Each vehicle carries two traction batteries on its steel deck. Something has to locate the foot of each one, so that braking and cornering can't slide it. A separate clamp holds the top down.

- Battery: 175 x 330 mm at the foot, 220 mm high, 32 kg, bottom edges chamfered 3 mm. It is lowered in from above by hand.
- Datum: centre of the battery on the deck. The deck has an opening of 120 x 270 mm under it.
- A tie rod with a 13 mm nut stands 110 mm to one side, and a sheet wall stands 175 mm behind.
- Sideways load: 64 N when braking at 2 m/s², plus knocks.
- Needed: 600 a year.

A shallow open box holds the battery on all four sides and still lets it be lifted straight out. It is laser-cut from 3 mm S235 and folded from one sheet, then welded to the deck over the opening.

Inside it measures 176 x 331 mm, so the battery has 0.5 mm on each side: enough to drop in, too little to gain speed before it meets a wall. The inside bend radius of 3 mm matches the chamfer on the battery's bottom edges. Walls 30 mm high catch the foot well above that chamfer.

The corners are relieved for the first 9 mm, so the folds don't tear where they meet. Above that the walls close to a 0.4 mm gap. Outside, the tray is 182 x 337 mm, which leaves about 11 mm to the tie rod's nut and 6.5 mm to the wall behind.

The part in build123d (millimetres):

```python
"""Battery tray."""

from functools import cache
from build123d import *

BATTERY = (175, 330, 220)
TRAY_T = 3


def outline(corners, plane=Plane.XY):
    """A face through corners (x, y), or (x, y, radius) where they are rounded."""
    with BuildSketch(plane) as face:
        Polygon(*[c[:2] for c in corners], align=None)
        for x, y, radius in [c for c in corners if len(c) == 3]:
            fillet(face.vertices().sort_by_distance((x, y, 0))[0], radius)
    return face.sketch


def oblong(x0, x1, y0, y1, radius=0, plane=Plane.XY):
    return outline([(x, y, radius) if radius else (x, y) for x, y in ((x0, y0), (x1, y0), (x1, y1), (x0, y1))], plane)


def folded(corners, t, r, plane=Plane.XY):
    """The section of a folded sheet. The metal lies left of the corners' way; r is the inside radius, unless a corner has its own."""
    points = [Vector(*c[:2]) for c in corners]
    left = [Vector(a.Y - b.Y, b.X - a.X).normalized() for a, b in zip(points, points[1:])]
    near, far = [corners[0]], [tuple(points[0] + left[0] * t)[:2]]
    for corner, point, a, b in zip(corners[1:], points[1:], left, left[1:]):
        inner = corner[2] if len(corner) == 3 else r
        radii = (inner + t, inner) if a.cross(b).Z > 0 else (inner, inner + t)
        near.append((*corner[:2], radii[0]))
        far.append((*tuple(point + (a + b) * (t / (1 + a.dot(b))))[:2], radii[1]))
    return outline([*near, corners[-1], tuple(points[-1] + left[-1] * t)[:2], *far[::-1]], plane)


def tray(length, width, height, t):
    """A box folded from one sheet, its floor on z = 0, with relieved corners."""
    x, y, edge = length / 2, width / 2, 2 * t
    with BuildPart() as box:
        extrude(folded([(-x, height), (-x, 0), (x, 0), (x, height)], t, t, Plane.XZ), amount=y - edge - t, both=True)
        extrude(folded([(-y, height), (-y, 0), (y, 0), (y, height)], t, t, Plane.YZ), amount=x - edge - t, both=True)
        for s in (-1, 1):  # the walls reach on into the corners
            extrude(oblong(s * x, s * (x - t), -y, y, plane=Plane.XY.offset(edge + t)), amount=height - edge - t, dir=(0, 0, 1))
            extrude(oblong(t + 0.4 - x, x - t - 0.4, s * y, s * (y - t), plane=Plane.XY.offset(edge + t)), amount=height - edge - t, dir=(0, 0, 1))
    return box.part


@cache
def make_battery_tray():
    with BuildPart() as battery_tray:
        add(tray(BATTERY[0] + 2 * TRAY_T + 1, BATTERY[1] + 2 * TRAY_T + 1, 30, TRAY_T))
    return battery_tray.part


result = make_battery_tray()
```
